A robot's upper arm needs a second side that steadies shoulder and elbow and houses the harness. Datum is the shoulder axis; x runs backward, z up the arm, and depth is from the arm's middle plane. Ball bearings of 100 mm outside diameter lie at 86 to 96 mm depth, at z 0 and 410, and must not be loaded along their axes. The harness passes through both.

At 78 mm depth it meets the driven cheek's M8 threads at (8, 114), (80, 114), (14, 256) and (80, 256), and 6 mm pins at (44, 106) and (47, 264). Inside go a cable clamp 35 mm high on M4 screws at (6, 135) and (86, 135), an M4 earth lug at (86, 195) and, in the back wall, sockets of M12x1.5, M20x1.5 and M20x1.5 at z 250, 282 and 315. A 22 mm elbow buffer with an M6 screw mounts at (21, 301), on the face toward the driven cheek, and a 5 mm setter's pin passes at (-94, 410). At the end of the shoulder's travel the back edge near z 47 presses on a 22 mm buffer, at 72 to 88 mm depth, with 10.7 kN. At the end of the elbow's, another, at 75 to 91 mm depth, presses on that edge near z 375 with 5.8 kN. At the other end of the elbow's travel the buffer at (21, 301) is pushed backward with up to 4.3 kN. Yearly number: 400.

This is a tray with a 6 mm floor and a rim 42 mm deep, sand-cast in A356 because 400 a year won't pay for dies. The clamp sets the depth: 6 + 35 = 41 mm, which leaves 1 mm under the cover.

Both 100 mm bores are H7 and 18.5 mm deep, so the bearings' outer rings can slide and find their own place. A lip beyond them has a 95 mm opening for the harness. The bosses leave about 7 mm of metal round each ring.

The floor lies level with the shoulder buffer's contact, so the 10.7 kN goes into it edge-on rather than bending the rim. The elbow's 5.8 kN goes the same way. Part of each contact lies on the rim's root: 4 of 10 mm at the shoulder, 7 of 13 mm at the elbow. The 4.3 kN on the mounted buffer goes into the wall of its socket, 22 mm wide and 2 mm deep, at 98 MPa, where the casting bears 260; the M6 screw keeps the buffer from tipping. Bosses thicken the back wall to about 9 mm for the sockets' threads, and others raise the seats of the M8 screws. Bores, holes, seats and both faces are machined; the rest stays as cast.

CAD program (CadQuery, mm):

```python
"""Cable cheek. Depth from the arm's middle plane runs along -y."""

import math
import cadquery as cq

X, Y, Z = cq.Vector(1, 0, 0), cq.Vector(0, 1, 0), cq.Vector(0, 0, 1)
ARM_LENGTH = 410
DRAFT, STOCK, WALL = 1.2, 2.5, 6  # sand castings
LEAD = 0.5
ORIGIN_PIN = 5  # the setter's pin: it passes both links of an axis only at that axis' origin
BUFFER_D = 22
CHEEK_BEARING, CHEEK_BEARING_AT = (80, 100, 10), -86  # 6816
ARM_FOOT_R, ARM_HEAD_R = 79, 82
BOW_BACK_R, BOW_FRONT_R, BOW_FRONT_AT = 534, 360, cq.Vector(-370, 208)
NEAR_IN = -78
NEAR_OUT = -120


def at_y(y):
    """A workplane with the x and z of the link; it looks toward -y."""
    return cq.Workplane("XZ", origin=(0, y, 0))


def heading(angle):
    """The direction in the link's plane at an angle from x toward z."""
    return cq.Vector(math.cos(math.radians(angle)), 0, math.sin(math.radians(angle)))


def meet(a, ra, b, rb):
    """Where two circles cross, to the left of the line from a to b."""
    way = (b - a).normalized()
    length = (b - a).Length
    reach = (ra**2 - rb**2 + length**2) / (2 * length)
    return a + way * reach + Z.cross(way) * math.sqrt(ra**2 - reach**2)


def outline(points):
    """A closed sketch through points."""
    return cq.Sketch().polygon([*points, points[0]])


INLET_D = (20, 12, 20)
FOOT, HEAD = cq.Vector(0, 0), cq.Vector(0, ARM_LENGTH)
ARM_ENDS = [(0, 0), (0, ARM_LENGTH)]
COVER_SCREWS = [(-42, -58), (-28, 60), (-1.5, 192), (-26, 340), (-48, 465), (71, 426), (120, 198), (70, -11)]
WEB_BOLTS = [(8, 114), (80, 114), (14, 256), (80, 256)]
WEB_DOWEL, WEB_PIN = (44, 106), (47, 264)  # a round dowel and a diamond pin
CLAMP, CLAMP_SPAN = (46, 135), 40  # it parts the length that the shoulder twists from the elbow's
CLAMP_BOLTS = [(CLAMP[0] + x, CLAMP[1]) for x in (-CLAMP_SPAN, CLAMP_SPAN)]
ARM_LUG_AT = (86, 195)  # the upper arm has no motor to earth it
ELBOW_ORIGIN = -94  # from the axis to the origin pin, with the forearm square to the arm
FOLD_BUFFER = (21, 301)
BOW_CENTRE = meet(FOOT, BOW_BACK_R - ARM_FOOT_R, HEAD, BOW_BACK_R - ARM_HEAD_R)
OUTLET_ANGLES, OUTLET_WALL = (8, 4.5, 11.5), 9
OUTLET_OUT = heading(OUTLET_ANGLES[0])
OUTLET_CENTRE = cq.Vector(BOW_CENTRE.x, (NEAR_IN - WALL + NEAR_OUT) / 2, BOW_CENTRE.y)
OUTLETS = [OUTLET_CENTRE + heading(a) * (BOW_BACK_R - 1) for a in OUTLET_ANGLES]


def arm_outline(inset=0):
    """Two round ends, joined by a bow that is tangent to them behind and hollow in front."""
    r1, r2, front = ARM_FOOT_R - inset, ARM_HEAD_R - inset, BOW_FRONT_R + inset
    low = FOOT + (FOOT - BOW_CENTRE).normalized() * r1
    high = HEAD + (HEAD - BOW_CENTRE).normalized() * r2
    throat, chin = meet(BOW_FRONT_AT, front, FOOT, r1), meet(HEAD, r2, BOW_FRONT_AT, front)
    return (
        cq.Sketch()
        .arc(low, BOW_CENTRE + X * (BOW_BACK_R - inset), high)
        .arc(high, HEAD + Y * r2, chin)
        .arc(chin, BOW_FRONT_AT + X * front, throat)
        .arc(throat, FOOT - Y * r1, low)
        .assemble()
        .vertices(cq.selectors.BoxSelector((-100, 0, -1), (100, ARM_LENGTH, 1)))  # throat and chin
        .fillet(6)
    )


def tray(floor, depth):
    """The hollow of a cheek, which widens toward its cover, with a lug for each of the cover's screws."""
    hollow = at_y(floor - depth).placeSketch(arm_outline(WALL - 0.5)).extrude(-depth, taper=2)
    # each lug runs square to the rim, along a line through the centre of the nearest arc
    front = BOW_FRONT_R - 10
    throat = meet(BOW_FRONT_AT, front, FOOT, ARM_FOOT_R + 10)
    chin = meet(HEAD, ARM_HEAD_R + 10, BOW_FRONT_AT, front)
    centres = [FOOT, throat, BOW_FRONT_AT, chin, HEAD, BOW_CENTRE, BOW_CENTRE, BOW_CENTRE]
    sides = [1, -1, -1, -1, 1, 1, 1, 1]  # away from the centre, or toward it
    length = 30
    for p, centre, side in zip(COVER_SCREWS, centres, sides):
        way = (cq.Vector(*p) - centre).normalized() * side
        middle = cq.Vector(*p) + way * (length / 2)
        lug = (
            at_y(floor + 1)
            .pushPoints([(middle.x, middle.y)])
            .slot2D(length + 16, 16, math.degrees(math.atan2(way.y, way.x)))
            .extrude(depth + 2, taper=2)
        )
        hollow = hollow.cut(lug)
    return hollow


BEARING_END = CHEEK_BEARING_AT - CHEEK_BEARING[2] - 0.5  # the outer ring slides in its H7 bore and finds its own depth, so that nothing loads it along its axis

# casting
parting, floor = NEAR_IN + STOCK, NEAR_IN - WALL
cheek = at_y(parting).placeSketch(arm_outline(-0.9)).extrude(parting - NEAR_OUT + STOCK, taper=DRAFT)
cheek = cheek.cut(tray(floor, floor - NEAR_OUT + 4))
cheek = cheek.union(
    at_y(floor + 1).pushPoints(ARM_ENDS).circle((CHEEK_BEARING[1] + 16) / 2).extrude(floor + 1 - BEARING_END + 3.5, taper=3)
)
cheek = cheek.union(at_y(floor + 1).pushPoints(WEB_BOLTS).circle(12).extrude(6, taper=10))
cheek = cheek.union(at_y(floor + 1).pushPoints([FOLD_BUFFER]).circle(16).extrude(10, taper=20))

for d, p in zip(INLET_D, OUTLETS):  # a boss inside the wall for each outlet's thread
    half = d / 2 + 5
    boss = outline([(-OUTLET_WALL, -half), (-2.5, -half), (-2.5, half), (-OUTLET_WALL, half)]).vertices("<X").fillet(1.5)
    cheek = cheek.union(
        cq.Workplane(cq.Plane((p.x, floor + 1, p.z), OUTLET_OUT, (0, -1, 0)))
        .placeSketch(boss)
        .extrude(floor + 1 - p.y + half - 1, taper=DRAFT)
    )

origin_boss = (
    outline([
        (ELBOW_ORIGIN - 7, ARM_LENGTH - 8),
        (-78, ARM_LENGTH - 10),
        (-78, ARM_LENGTH + 10),
        (ELBOW_ORIGIN - 7, ARM_LENGTH + 8),
    ])
    .vertices("<X")
    .fillet(5)
)
cheek = cheek.union(at_y(parting).placeSketch(origin_boss).extrude(21, taper=DRAFT))

pad = outline([(78, -8), (ARM_HEAD_R + 3.5, -8), (ARM_HEAD_R + 3.5, 8), (78, 8)]).vertices(">X").fillet(1.5)
cheek = cheek.union(
    cq.Workplane(cq.Plane((0, parting, ARM_LENGTH), heading(90 + 34), (0, -1, 0)))
    .placeSketch(pad)
    .extrude(35, taper=DRAFT)
)

# web face and cover face
for y in (NEAR_IN + 4, NEAR_OUT):
    cheek = cheek.cut(at_y(y).center(20, ARM_LENGTH / 2).rect(300, 660).extrude(4))

# cable bores and bearing bores, with a lead-in
r = CHEEK_BEARING[1] / 2
bore = (
    cq.Workplane("XY")
    .polyline([
        (0, BEARING_END - 5),
        (r - 2.5, BEARING_END - 5),
        (r - 2.5, BEARING_END),
        (r, BEARING_END),
        (r, NEAR_IN - LEAD),
        (r + LEAD, NEAR_IN),
        (r + LEAD, BEARING_END + 20),
        (0, BEARING_END + 20),
    ])
    .close()
    .revolve(360, (0, 0), (0, 1))
)
for x, z in ARM_ENDS:
    cheek = cheek.cut(bore.translate((x, 0, z)))

# web screws and their seats
cheek = cheek.cut(at_y(NEAR_IN + 0.5).pushPoints(WEB_BOLTS).circle(9 / 2).extrude(13.5))
cheek = cheek.cut(at_y(NEAR_IN - 10).pushPoints(WEB_BOLTS).circle(16 / 2).extrude(3))

# dowels
cheek = cheek.cut(at_y(NEAR_IN + 0.5).pushPoints([WEB_DOWEL, WEB_PIN]).circle(6 / 2).extrude(8.5))

# origin pin
cheek = cheek.cut(at_y(NEAR_IN + 0.5).pushPoints([(ELBOW_ORIGIN, ARM_LENGTH)]).circle(ORIGIN_PIN / 2).extrude(20.5))

# buffer's socket and thread
cheek = cheek.cut(at_y(NEAR_IN + 1).pushPoints([FOLD_BUFFER]).circle((BUFFER_D + 0.25) / 2).extrude(3))
cheek = cheek.cut(at_y(NEAR_IN - 1.5).pushPoints([FOLD_BUFFER]).circle(6 / 2).extrude(15.5))

# cover: M4, 9 deep, with the drill's point
drill = 3.3 / 2
drill_end = NEAR_OUT + 9 + 2 * 0.7
tap = (
    cq.Workplane("XY")
    .polyline([
        (0, NEAR_OUT - 0.5),
        (2, NEAR_OUT - 0.5),
        (2, NEAR_OUT + 9),
        (drill, NEAR_OUT + 9),
        (drill, drill_end),
        (0, drill_end + drill / math.tan(math.radians(59))),
    ])
    .close()
    .revolve(360, (0, 0), (0, 1))
)
for x, z in COVER_SCREWS:
    cheek = cheek.cut(tap.translate((x, 0, z)))

# earth lug seat
seat = cq.Sketch().rect(14, 26).vertices().fillet(6.5)
cheek = cheek.cut(at_y(floor + 0.5).pushPoints([(ARM_LUG_AT[0], ARM_LUG_AT[1] - 5)]).placeSketch(seat).extrude(2))

# clamp and earth lug: M4 through the web
cheek = cheek.cut(at_y(NEAR_IN + 1).pushPoints([*CLAMP_BOLTS, ARM_LUG_AT]).circle(4 / 2).extrude(WALL + 1.5))

# outlets
for d, p in zip(INLET_D, OUTLETS):
    outlet = cq.Plane(p, (0, 1, 0), OUTLET_OUT)
    cheek = cheek.cut(cq.Workplane(outlet).circle((d + 9) / 2).extrude(4))
    cheek = cheek.cut(cq.Workplane(outlet.rotated((0, 0, 0))).circle(d / 2).extrude(-(OUTLET_WALL + 4)))

result = cheek
```
